Upper cover of a waterproof boat servo, 20,000 a year. Datum: centre of the 40 × 20 mm case, heights from the gasket face, where the gear deck also bears.

- Deck: 1.52 mm hole at (-4, -7.5), slot at (15.1, 7.2), for alignment.
- Output shaft, x = -10: 6 × 10 × 3 mm bearing from 9.05, 560 N radial; 6 × 1 mm O-ring; steering arm from 14.15.
- Bushes, 3.54 mm, at x = 0.75 and 9.75, flanges seated at 9.2 and 9.35.
- Gears: 17.1 mm across to 6.35 at x = -10; 15.7 to 0.55 and 14.5 to 8.8 at 0.75; 15.1 to 2.0 and 10 to 6.35 at 9.75.
- A 4.5 mm pin head, 5.65 mm from the output axis at heights 6.35 to 8.8, must stop 94° either side of -x, at 550 N.
- Case screws, 2 mm, at (±17.75, ±7.75), tips at 6.25.
- Tray screws on 49.5 × 10 mm, tray face at 0.
- Label, 10.6 × 16 × 0.15 mm, glued in flush with the roof at 12.35, centred at x = 10.2.

So many seats at different heights suit a moulding, and PA6-GF30 is stiff enough to hold a bearing: 560 N on 10 × 3 mm is 19 MPa. The seat is 9.95 mm for a press fit, with about 1.3 mm of wall. Above it a 7.6 mm gland, 1.2 mm deep, opens upward, so the O-ring can go in last and water pushes it onto the gland's floor.

Two 1.5 mm dowels are moulded on, so bearing and deck line up without loose pins. Two lugs tied to the side walls stop the pin; each has a curved seat, because a line contact would crush the nylon. The screws cut their threads in 1.6 mm pilots in the corner bosses.

The ears are 54.5 × 19 × 3 mm, open-slotted for the tray screws, with a central rib that rises 1.9 mm at the wall. Drafts of 0.6 to 1° let the part off its tool.

The model, in FreeCAD:

```python
"""Top cover. The gasket face, the brief's zero for heights, is at z = 27.65 here."""

import FreeCAD as App
import Part
from FreeCAD import Vector
from math import cos, hypot, radians, sin, tan

CASE_L, CASE_W, CASE_R = 40, 20, 1.2
MIDDLE_Z1 = 27
GASKET_GAP = 0.65
GASKET_W = 1.2
UPPER_RIM_Z = MIDDLE_Z1 + GASKET_GAP
DRAFT, BORE_DRAFT, LEAD_IN = 1, 0.6, 0.3
OUTPUT_X, MIDDLE_X, MOTOR_X = -10, 0.75, 9.75  # the three shaft lines
SCREW_X, SCREW_Y = 17.75, 7.75
CORNERS = [(i * SCREW_X, j * SCREW_Y) for i in (-1, 1) for j in (-1, 1)]
SCREW_HOLE_D, SCREW_PILOT_D, SCREW_PILOT_DEPTH = 2.2, 1.6, 7
TOP_Z, TIER_STEP, TIER_EDGE_R, ROOF_RADII = 40, 0.7, 0.35, (4, 1, 0.8)
HUMP_ROOF = [(-21, 35.9), (-14, TOP_Z), (16.5, TOP_Z), (21, 33.6)]
SHOULDER_ROOF = [(-21, 35.4), (-13.7, TOP_Z - TIER_STEP), (15.9, TOP_Z - TIER_STEP), (17.6, 37), (21, 37)]
ROOM_ROOF = [(-21, 34.2), (-13.4, 38.6), (15.6, 38.6), (21, 32)]
CONE_D0, CONE_Z0, CONE_D1, CONE_Z1, CONE_BLEND_R = 17, 37, 12, 41.5, 2
EAR_L, EAR_W, EAR_T, EAR_R, EAR_EDGE_R = 54.5, 19, 3, 2, 0.25
MOUNT_X, MOUNT_Y, MOUNT_D, MOUNT_SLOT = 49.5, 10, 4.5, 2.6  # standard servo mounting pattern
RIB_T, RIB_H, RIB_L = 1.4, 2, 6.4
LABEL_X, LABEL_L, LABEL_W, LABEL_T, LABEL_R = 10.2, 10.6, 16, 0.15, 0.6
CORNER_BOSS_R = 2
DOWELS = [(-4, -7.5), (15.1, 7.2)]
DOWEL_D = 1.5
DOWEL_L = 2.5
SHAFT_GLAND_D = 7.6
SHAFT_GLAND_H = 1.2
SHAFT_HOLE_D = 6.2
UPPER_BEARING, UPPER_BEARING_Z = (6, 10, 3, 7.3), 36.7
SEAT_WALL = 1.25
RING_RELIEF = 0.1
BUSH_D = 3.5
BUSH_BOSS_D = 5.8
COVER_BUSH_Z = 36.85
SECOND_BUSH_Z, BUSH_FLOOR_Z = 37, 39.05  # the second gear's upper bush stands higher, so that the third wheel's teeth pass under its flange
PRESS_BEARING = 0.05
SMALL_EDGE = 0.2
SHIFT = 0.4
THIRD_WHEEL = (0.4, 35, -SHIFT)
OUTPUT_Z = 30
OUTPUT_FACE = 4
STOP_HEAD_D = 4.5
STOP_RADIUS = 5.65
TRAVEL, OVERTRAVEL = 180, 4
STOP_LUG_X, STOP_LUG_L, STOP_LUG_Y, STOP_LUG_GAP = 0.9, 3.6, 3.9, 0.4  # from the output axis, and clear of the gears


def polar(radius, angle):
    return radius * cos(radians(angle)), radius * sin(radians(angle))


def tip_d(gear):
    module, teeth, shift = gear
    return module * (teeth + 2 + 2 * shift)


def section(points):
    """Half section of a round piece, from (radius, height) points."""
    return Part.Face(Part.makePolygon([Vector(x, 0, z) for x, z in points + points[:1]]))


def rectangle(length, width, radius, centre):
    """Outline of a level rectangle, with round corners if it has a radius."""
    a, b = length / 2 - radius, width / 2 - radius
    signs = [(1, 1), (-1, 1), (-1, -1), (1, -1)]
    corners = [centre + Vector(i * a, j * b, 0) for i, j in signs]
    if radius == 0:
        return Part.makePolygon(corners + corners[:1])
    arcs = [Part.makeCircle(radius, p, Vector(0, 0, 1), 90 * n, 90 * n + 90) for n, p in enumerate(corners)]
    edges = []
    for arc, following in zip(arcs, arcs[1:] + arcs[:1]):
        edges += [arc, Part.makeLine(arc.Vertexes[-1].Point, following.Vertexes[0].Point)]
    return Part.Wire(edges)


def drafted_block(length, width, radius, height, draft, centre):
    """Upright block that narrows by the draft angle; a negative draft widens it."""
    grow = -height * tan(radians(draft))
    top_radius = radius + grow if radius else 0
    bottom = rectangle(length, width, radius, centre)
    top = rectangle(length + 2 * grow, width + 2 * grow, top_radius, centre + Vector(0, 0, height))
    return Part.makeLoft([bottom, top], True, True)


def corner_notches(radius):
    """Notches round the four case screws, open toward the corners."""
    reach = 4
    x, y = SCREW_X + reach - radius, SCREW_Y + reach - radius
    return [drafted_block(2 * reach, 2 * reach, radius, TOP_Z - UPPER_RIM_Z, -BORE_DRAFT, Vector(i * x, j * y, UPPER_RIM_Z))
            for i in (-1, 1) for j in (-1, 1)]


def dowel_posts(radius):
    """The ribs of the cover that end in its dowels: one stands off the side wall, the other off a corner boss."""
    reach = 5
    height = TOP_Z - UPPER_RIM_Z
    (x0, y0), (x1, y1) = DOWELS
    outlines = []
    for r, z in ((radius, UPPER_RIM_Z), (radius + height * tan(radians(BORE_DRAFT)), TOP_Z)):
        left, right = Vector(x0 - r, y0, z), Vector(x0 + r, y0, z)
        back = Vector(0, -reach, 0)
        outlines.append(Part.Wire([
            Part.Arc(left, Vector(x0, y0 + r, z), right).toShape(),
            Part.makeLine(right, right + back),
            Part.makeLine(right + back, left + back),
            Part.makeLine(left + back, left),
        ]))
    centre = Vector(x1 - radius + reach / 2, y1 - radius + reach / 2, UPPER_RIM_Z)
    return [Part.makeLoft(outlines, True, True), drafted_block(reach, reach, radius, height, -BORE_DRAFT, centre)]


def roof_profile(roof):
    """Side view under a roof line, with its corners rounded."""
    points = [Vector(x, 0, z) for x, z in roof]
    first, last = Vector(roof[0][0], 0, MIDDLE_Z1), Vector(roof[-1][0], 0, MIDDLE_Z1)
    start = points[0]
    edges = [Part.makeLine(last, first), Part.makeLine(first, start)]
    for before, corner, after, radius in zip(points, points[1:], points[2:], ROOF_RADII):
        back = (before - corner).normalize()
        ahead = (after - corner).normalize()
        middle = (back + ahead).normalize()
        half = back.getAngle(ahead) / 2
        arc_start = corner + back * (radius / tan(half))
        arc_middle = corner + middle * (radius / sin(half) - radius)
        arc_end = corner + ahead * (radius / tan(half))
        edges += [Part.makeLine(start, arc_start), Part.Arc(arc_start, arc_middle, arc_end).toShape()]
        start = arc_end
    edges += [Part.makeLine(start, points[-1]), Part.makeLine(points[-1], last)]
    return Part.Face(Part.Wire(edges))


def roofed_body(inset, roof, edge):
    """A tier of the top cover, or the room in it: the case outline, set in, under a roof line."""
    body = drafted_block(CASE_L - 2 * inset, CASE_W - 2 * inset, CASE_R, TOP_Z + 1 - UPPER_RIM_Z, BORE_DRAFT, Vector(0, 0, UPPER_RIM_Z))
    side = roof_profile(roof).translated(Vector(0, -CASE_W, 0)).extrude(Vector(0, 2 * CASE_W, 0))
    body = body.common(side)
    # the rim of the roof, without the lines that cross it
    end_x = CASE_L / 2 - inset - 0.5
    rim = [e for e in body.Edges if e.BoundBox.ZMin > UPPER_RIM_Z + 1
           and (abs(e.CenterOfMass.y) > 1 or abs(e.CenterOfMass.x) > end_x)]
    return body.makeFillet(edge, rim)


def gear_room():
    """The hollow of the top cover, round its bosses and stop lugs."""
    _, outside, width, _ = UPPER_BEARING
    lug_z = OUTPUT_Z + OUTPUT_FACE + STOP_LUG_GAP
    room = roofed_body(GASKET_W, ROOM_ROOF, 0.7)

    # race of the stop pin
    radius = STOP_RADIUS + STOP_HEAD_D / 2 + STOP_LUG_GAP
    race = Part.makeCone(radius + 0.1, radius, UPPER_BEARING_Z - UPPER_RIM_Z, Vector(OUTPUT_X, 0, UPPER_RIM_Z))
    race = race.makeFillet(0.6, [e for e in race.Edges if e.CenterOfMass.z > UPPER_BEARING_Z - 0.01])
    room = room.fuse(race).removeSplitter()

    for boss in corner_notches(CORNER_BOSS_R - 0.15):
        room = room.cut(boss)
    for post in dowel_posts(DOWEL_D / 2):
        room = room.cut(post)
    room = room.cut(Part.makeCone(outside / 2 + SEAT_WALL, outside / 2 + SEAT_WALL + 0.1, width, Vector(OUTPUT_X, 0, UPPER_BEARING_Z)))
    for x, z in ((MIDDLE_X, COVER_BUSH_Z), (MOTOR_X, SECOND_BUSH_Z)):
        room = room.cut(Part.makeCone(BUSH_BOSS_D / 2, BUSH_BOSS_D / 2 + 0.1, width, Vector(x, 0, z)))

    # each lug ends in a seat for the stop pin, and is tied to the side wall
    lug_h = TOP_Z - lug_z
    grow = lug_h * tan(radians(BORE_DRAFT))
    lug_w = CASE_W / 2 - STOP_LUG_Y
    for side in (-1, 1):
        centre = Vector(OUTPUT_X + STOP_LUG_X + STOP_LUG_L / 2, side * (STOP_LUG_Y + lug_w / 2), lug_z)
        lug = drafted_block(STOP_LUG_L, lug_w, 0, lug_h, -BORE_DRAFT, centre)
        x, y = polar(STOP_RADIUS, 180 - side * (TRAVEL / 2 + OVERTRAVEL))
        for cx, cy, r in (
            (MIDDLE_X, 0, tip_d(THIRD_WHEEL) / 2 + STOP_LUG_GAP),
            (OUTPUT_X, 0, outside / 2 + LEAD_IN + 0.05),
            (OUTPUT_X + x, y, STOP_HEAD_D / 2 + 0.05),
        ):
            lug = lug.cut(Part.makeCone(r, r - grow, lug_h, Vector(cx, cy, lug_z)))
        room = room.cut(lug)

    # web joins one lug to the dowel's rib
    x, y = DOWELS[0]
    web_l, web_w = DOWEL_D + 1, CASE_W / 4
    room = room.cut(drafted_block(web_l, web_w, 0, lug_h, -BORE_DRAFT, Vector(x - web_l / 2, y - web_w / 2, lug_z)))
    return room.removeSplitter()


def mount_hole(y):
    """A mounting hole of the right ear and its slot, open toward the end of the ear."""
    x, top_z = MOUNT_X / 2, UPPER_RIM_Z + EAR_T
    inset = EAR_T * tan(radians(DRAFT))
    radius, half = MOUNT_D / 2 + 0.05, MOUNT_SLOT / 2
    hole = Part.makeCone(radius - inset, radius, EAR_T, Vector(x, y, UPPER_RIM_Z))
    corners = [
        Vector(x, y - half + inset, UPPER_RIM_Z),
        Vector(x, y + half - inset, UPPER_RIM_Z),
        Vector(x, y + half, top_z),
        Vector(x, y - half, top_z),
    ]
    slot = Part.Face(Part.makePolygon(corners + corners[:1])).extrude(Vector(EAR_L - MOUNT_X, 0, 0))
    return hole, slot


def on_cone(vertex):
    """Whether a vertex lies on the side of the output cone, below its top."""
    radius = CONE_D0 / 2 - (vertex.Z - CONE_Z0) * (CONE_D0 - CONE_D1) / 2 / (CONE_Z1 - CONE_Z0)
    return vertex.Z < CONE_Z1 - 1 and abs(hypot(vertex.X - OUTPUT_X, vertex.Y) - radius) < 0.01


_, outside, width, inner = UPPER_BEARING
ear_z, seat_z, seat = UPPER_RIM_Z + EAR_T, UPPER_BEARING_Z + width, (outside - PRESS_BEARING) / 2

cover = roofed_body(TIER_STEP, HUMP_ROOF, TIER_EDGE_R)
cone = Part.makeCone(CONE_D0 / 2, CONE_D1 / 2, CONE_Z1 - CONE_Z0, Vector(OUTPUT_X, 0, CONE_Z0))
cover = cover.fuse(cone).removeSplitter()
cover = cover.makeFillet(CONE_BLEND_R, [e for e in cover.Edges if all(on_cone(v) for v in e.Vertexes)])
cover = cover.makeFillet(0.5, [e for e in cover.Edges if e.CenterOfMass.z > CONE_Z1 - 0.01])
cover = cover.fuse(roofed_body(0, SHOULDER_ROOF, TIER_EDGE_R)).removeSplitter()

ears = drafted_block(EAR_L, EAR_W, EAR_R, EAR_T, DRAFT, Vector(0, 0, UPPER_RIM_Z))
for y in (-MOUNT_Y / 2, MOUNT_Y / 2):
    for opening in mount_hole(y):
        for angle in (0, 180):
            ears = ears.cut(opening.rotated(Vector(0, 0, 0), Vector(0, 0, 1), angle))
ears = ears.removeSplitter()
ears = ears.makeFillet(EAR_EDGE_R, [e for e in ears.Edges if e.CenterOfMass.z > ear_z - 0.01])
cover = cover.fuse(ears).removeSplitter()

ribs = drafted_block(CASE_L + 2 * RIB_L, RIB_T, 0, RIB_H + 1, DRAFT, Vector(0, 0, ear_z - 0.5))
run = CASE_L / 2 + RIB_L
side = section([(-run, ear_z - 1), (run, ear_z - 1), (run, ear_z + 0.1), (CASE_L / 2 - 0.5, ear_z + RIB_H), (0.5 - CASE_L / 2, ear_z + RIB_H), (-run, ear_z + 0.1)])
ribs = ribs.common(side.translated(Vector(0, -RIB_T, 0)).extrude(Vector(0, 2 * RIB_T, 0)))
cover = cover.fuse(ribs).removeSplitter()

label = Part.Face(rectangle(LABEL_L + 0.3, LABEL_W + 0.3, LABEL_R + 0.15, Vector(LABEL_X, 0, TOP_Z)))
cover = cover.cut(label.extrude(Vector(0, 0, -LABEL_T)))
cover = cover.cut(gear_room())

gland, gland_z, relief = SHAFT_GLAND_D / 2, CONE_Z1 - SHAFT_GLAND_H, inner / 2 + 0.6
steps = [(0, UPPER_BEARING_Z), (seat + LEAD_IN, UPPER_BEARING_Z), (seat, UPPER_BEARING_Z + LEAD_IN), (seat, seat_z), (relief, seat_z), (relief, seat_z + RING_RELIEF),
         (SHAFT_HOLE_D / 2, seat_z + RING_RELIEF), (SHAFT_HOLE_D / 2, gland_z), (gland, gland_z), (gland, CONE_Z1 - LEAD_IN), (gland + SMALL_EDGE, CONE_Z1), (0, CONE_Z1)]
bore = section(steps).revolve(Vector(0, 0, 0), Vector(0, 0, 1), 360)
cover = cover.cut(bore.translated(Vector(OUTPUT_X, 0, 0)))  # bearing seat and ring gland

for x in (MIDDLE_X, MOTOR_X):
    cover = cover.cut(Part.makeCylinder(BUSH_D / 2, BUSH_FLOOR_Z - COVER_BUSH_Z, Vector(x, 0, COVER_BUSH_Z)))
for x, y in CORNERS:
    base = Vector(x, y, UPPER_RIM_Z)
    cover = cover.cut(Part.makeCone(SCREW_PILOT_D / 2, SCREW_PILOT_D / 2 - 0.07, SCREW_PILOT_DEPTH, base))
    cover = cover.cut(Part.makeCone(SCREW_HOLE_D / 2, SCREW_PILOT_D / 2 - 0.1, 0.5, base))
for x, y in DOWELS:
    tip_z = UPPER_RIM_Z - DOWEL_L
    dowel = Part.makeCylinder(DOWEL_D / 2, DOWEL_L, Vector(x, y, tip_z))
    dowel = dowel.makeChamfer(LEAD_IN, [e for e in dowel.Edges if e.CenterOfMass.z < tip_z + 0.01])
    cover = cover.fuse(dowel)

result = cover.removeSplitter()
Part.show(result)
```
